The left wing of our survey drone needs an end cap that also houses the red position light. Coordinates in mm: x out from the aircraft's centreline, y aft from the root's leading edge.

The wing's skins, 0.5 thick, end at x 1120. There the section runs from y 21 to 147, 13 percent thick. Inside, the foam core stops at x 1111, and a closing spar fills the section from y 97 back to the aileron, whose end is at x 1119. The finished wing ends at x 1200.

The light is an LED 3.9 across with a 5 long body. It must be seen from ahead and from outboard, behind a clear cover that completes the tip's shape. Its 1.6 mm lead arrives inside the wing at y 77.

Loads are only air and handling knocks. It sees sun and rain. Quantity: 100 a year.

Air loads are small here, so lightness and a clean shape decide. The cap carries on the wing's section and sweeps its leading edge back in a curve, until only about 21 mm of chord remain at x 1200.

It is powder-printed in PA12, which makes the hollow, the spigot and the lamp seat in one piece without a tool. The wall is 0.8 mm; only the outermost 18 mm, the last sixth of the chord and the lamp seat are solid. The hollow is open toward the wing, so powder can leave and the lamp's lead can enter.

An 8 mm spigot with a 1.2 mm wall plugs between the skins and is bonded. It fills only the front part of the section and ends at y 95, 2 mm ahead of the closing spar.

The front outer corner is cut off flat, facing 43° outboard of straight ahead, so the light shows both ways. Behind the cut stands 5 mm of solid nylon with a 4 mm hole for the LED. The LED has only 0.1 mm of play in it, less than the printing holds, so the hole is drilled to size afterwards. The clear cover is bonded to the flat. Paint closes the surface.

The part in build123d (millimetres):

```python
"""Port wing tip."""

import math
from functools import cache
from build123d import *

GLUE = 0.1  # bond line
ROOT_X, TIP_X, HALF_SPAN = 82, 1120, 1200
ROOT_CHORD, TIP_FRONT, TIP_BACK, TIP_ROUND = 235, 21, 147, 112
THICK, CAMBER, EDGE = 0.13, 0.025, 0.6  # of the chord; half thickness of the trailing edge
SKIN = 0.5
SHELL = 0.8
CORE = SKIN + 0.15  # the spigot lies this far inside the outer face
LENS_AT = (1153, 44)
LENS_ANGLE = 43
SURFACE_CHORD = 40
CUT = Mode.SUBTRACT


def sin(angle):
    return math.sin(math.radians(angle))


def cos(angle):
    return math.cos(math.radians(angle))


def steps(first, last, count):
    return [first + (last - first) * k / count for k in range(count + 1)]


def foil_point(u, chord, side, thick=THICK, camber=CAMBER, inset=0.0, edge=EDGE):
    """A point of a NACA four-digit aerofoil at u of its chord, on the upper (1) or lower (-1) face."""
    def at(r):
        v = r * r
        half = 5 * thick * (0.2969 * r - 0.126 * v - 0.3516 * v**2 + 0.2843 * v**3 - 0.1036 * v**4)
        return Vector(v * chord, chord * (4 * camber * v * (1 - v) + side * half) + side * edge * v)

    r = math.sqrt(u)
    way = (at(r + 1e-4) - at(r)).normalized()
    p = at(r) + Vector(way.Y, -way.X) * side * inset
    return p.X, p.Y


def chord_steps(last=1.0):
    return [last * (1 - cos(a)) / (1 - cos(140)) for a in steps(0, 140, 14)]


def foil(x, front, back, inset=0.0, last=1.0, belly=0.0, **shape):
    """A closed aerofoil in the plane x, cut off square at last of its chord; belly deepens its underside."""
    points = []
    for side, places in ((-1, chord_steps(last)[:0:-1]), (1, chord_steps(last))):
        for u in places:
            y, z = foil_point(u, back - front, side, inset=inset, **shape)
            points.append(Vector(x, front + y, z - (side < 0) * belly * min(1, 3 * math.sqrt(u)) * (1 - 0.4 * u)))
    return Wire([Edge.make_spline(points, parameters=list(range(len(points)))), Edge.make_line(points[-1], points[0])])


def rounded_off(x, start, end, depth):
    return depth * (1 - math.sqrt(1 - (0.99 * max(x - start, 0) / (end - start)) ** 2))


def wing_edges(x):
    t = (x - ROOT_X) / (TIP_X - ROOT_X)
    return TIP_FRONT * t, ROOT_CHORD + (TIP_BACK - ROOT_CHORD) * t


def tip_edges(x):
    front, back = wing_edges(x)
    return front + rounded_off(x, TIP_X, HALF_SPAN, TIP_ROUND), back


@cache
def wing(first, last, inset=0.0, chord=1.0):
    return Solid.make_loft([foil(x, *wing_edges(x), inset, chord) for x in steps(first, last, 3)])


def slab(x=(-2000, 2000), y=(-2000, 2000), z=(-2000, 2000)):
    """The room between pairs of planes."""
    return Solid.make_box(x[1] - x[0], y[1] - y[0], z[1] - z[0], Plane((x[0], y[0], z[0])))


def rod(d, start, end):
    return Solid.make_cylinder(d / 2, (Vector(end) - Vector(start)).length, Plane(start, z_dir=Vector(end) - Vector(start)))


LENS = Pos(*LENS_AT, 1.5) * Rot(0, 0, LENS_ANGLE) * Rot(90, 0, 0)


def tip_places(start, end, count=12):
    return [start + (end - start) * sin(a) / sin(84) for a in steps(0, 84, count)]


@cache
def tip_body():
    return Solid.make_loft([foil(x, *tip_edges(x)) for x in tip_places(TIP_X + GLUE, HALF_SPAN)])


@cache
def make_port_wing_tip():
    lap = 1 - (SURFACE_CHORD + 12) / (TIP_BACK - TIP_FRONT)
    with BuildPart() as room:
        add(Solid.make_loft([foil(x, *tip_edges(x), SHELL, 0.84) for x in steps(TIP_X + 2, TIP_X + 62, 6)]))
        add(LENS * slab(z=(-5, 50)), mode=CUT)
    with BuildPart() as tip:
        add(tip_body())
        add(wing(TIP_X - 8, TIP_X + 1, CORE, lap))
        add(room.part, mode=CUT)
        add(wing(TIP_X - 9, TIP_X + 4, CORE + 1.2, lap - 0.02), mode=CUT)
        add(LENS * slab(z=(0, 50)), mode=CUT)
        add(LENS * rod(4, (0, 0, -12), (0, 0, 1)), mode=CUT)
    return tip.part


result = make_port_wing_tip()
```
